On a drone's clockwise rotor, this cover closes a round hub 28.5 mm across and locks the propeller's latch by a 45 degree turn. Four M2 countersunk screws on the x and y axes, 11.4 mm from the centre, hold it; they are 14 mm long and need 3 mm of thread below the 9 mm high hub. The locked latch, seen from above, is a bar along x, 8 mm wide with ends of 7 mm radius. Its +x end has a lug out to radius 9.1 mm, from y = -4 to 1.5, which stays below the cover, and on it a tooth 1.2 mm high from y = -2.3 to -0.1; the other end is the same, turned half round. A spring lifts the latch. The cover takes 0.5 N m, 16 N of thrust and salt water, and must refuse a latch of the opposite hand. 6,000 a year.

The opening has two jobs: let the lugs in at one angle and hold them at another. I cut it as two latch outlines laid over each other, both with 0.15 mm of play. One has the lugs and is turned 45 degrees clockwise from the seat. The other has only the teeth and lies at the seat.

The latch drops in, turns anticlockwise and rises, so its teeth enter their notches while the lugs stay under the plate. Drag on a clockwise propeller pushes it the same way, against the keyway's straight sides. The lugs are off-centre, so a mirrored latch doesn't pass.

The plate is 2 mm thick: more than the 1.2 mm teeth, and what the 14 mm screws leave after 9 mm of hub and 3 mm of thread. It is blanked from 5052-H32 and only the keyway is pierced. The screw holes are drilled and countersunk in a jig before anodising: two lie so near the tooth notches, at about half the plate's thickness, that piercing them would bulge the metal into the notch and use up its play.

Room is tight at two screws. Their 4.5 mm countersinks just touch the tooth notches at the top face, while 1.1 mm of metal remains beside the hole below.

The model, in FreeCAD:

```python
"""Hub plate CW."""

import math
import FreeCAD as App
import Part
from FreeCAD import Vector

HUB_D = 28.5
HUB_SCREW_R = 11.4
HUB_PLATE_T, HUB_HOLE, HUB_SINK = 2, 2.2, 4.5
LATCH_D = 14
LATCH_W = 8
LATCH_TURN = 45
LUG_R = 9.1
LUG_Y = (-1.5, LATCH_W / 2)
TOOTH_Y = (0.1, 2.3)
LATCH_ROOT, LATCH_EDGE, LATCH_PLAY = 0.8, 0.4, 0.15


def sin(degrees):
    return math.sin(math.radians(degrees))


def cos(degrees):
    return math.cos(math.radians(degrees))


def ring_of(radius, count, start=0):
    return [(radius * cos(start + 360 * k / count), radius * sin(start + 360 * k / count)) for k in range(count)]


def turned(points, angle):
    rotation = App.Rotation(Vector(0, 0, 1), angle)
    return [rotation.multVec(p) for p in points]


HUB_SCREWS = ring_of(HUB_SCREW_R, 4)


def corner(y, r, dy, dr, turn=0):
    """Three points of the fillet between the side at y and the circle of radius r, from the side to the circle.
    Its centre lies dy from the side and dr from the circle."""
    centre = Vector(math.sqrt((r + dr) ** 2 - (y + dy) ** 2), y + dy, 0)
    on_side = Vector(centre.x, y, 0)
    on_circle = centre * (r / (r + dr))
    middle = centre + (on_side + on_circle - centre * 2).normalize() * abs(dr)
    return turned([on_side, middle, on_circle], turn)


def keyway_outline():
    """The latch with its teeth and, an eighth of a turn ahead, the latch with its lugs."""
    r, half, tip = LATCH_D / 2 + LATCH_PLAY, LATCH_W / 2 + LATCH_PLAY, LUG_R + LATCH_PLAY
    root, edge = LATCH_ROOT - LATCH_PLAY, LATCH_EDGE + LATCH_PLAY
    tooth_low, tooth_high = TOOTH_Y[0] - LATCH_PLAY, TOOTH_Y[1] + LATCH_PLAY
    lug_low = LUG_Y[0] - LATCH_PLAY

    # the fillet where the sides of the two bars cross
    middle = 90 + LATCH_TURN / 2
    centre = Vector(cos(middle), sin(middle), 0) * ((half + LATCH_EDGE) / cos(LATCH_TURN / 2))
    crossing = [centre - Vector(cos(a), sin(a), 0) * LATCH_EDGE for a in (90 + LATCH_TURN, middle, 90)]

    # half of the outline, counterclockwise
    fillets = [
        corner(tooth_low, r, -root, root)[::-1],
        corner(tooth_low, tip, edge, -edge),
        corner(tooth_high, tip, -edge, -edge)[::-1],
        corner(tooth_high, r, root, root),
        corner(lug_low, r, -root, root, LATCH_TURN)[::-1],
        corner(lug_low, tip, edge, -edge, LATCH_TURN),
        corner(half, tip, -edge, -edge, LATCH_TURN)[::-1],
        crossing,
        corner(-half, r, edge, -edge, 180),
    ]
    fillets += [turned(points, 180) for points in fillets]

    edges = []
    for points, following in zip(fillets, fillets[1:] + fillets[:1]):
        edges.append(Part.Arc(*points).toShape())
        a, b = points[2], following[0]
        if abs(a.Length - b.Length) < 1e-6:
            # both ends lie on a circle round the axis
            edges.append(Part.Arc(a, (a + b).normalize() * a.Length, b).toShape())
        else:
            edges.append(Part.LineSegment(a, b).toShape())
    return Part.Wire(edges)


def make_hub_plate_ccw():
    """The lugs pass it an eighth of a turn ahead of their seat. The motor's drive turns the latch's flats against the keyway's sides, where its teeth
    rise into their notches. A latch of the other hand doesn't enter."""
    plate = Part.makeCylinder(HUB_D / 2, HUB_PLATE_T)
    plate = plate.cut(Part.Face(keyway_outline()).extrude(Vector(0, 0, HUB_PLATE_T)))
    sink_depth = (HUB_SINK - HUB_HOLE) / 2
    for x, y in HUB_SCREWS:
        hole = Part.makeCylinder(HUB_HOLE / 2, HUB_PLATE_T, Vector(x, y, 0))
        sink = Part.makeCone(HUB_HOLE / 2, HUB_SINK / 2, sink_depth, Vector(x, y, HUB_PLATE_T - sink_depth))
        plate = plate.cut(hole).cut(sink)
    return plate


result = make_hub_plate_ccw().mirror(Vector(0, 0, 0), Vector(0, 1, 0))
Part.show(result)
```
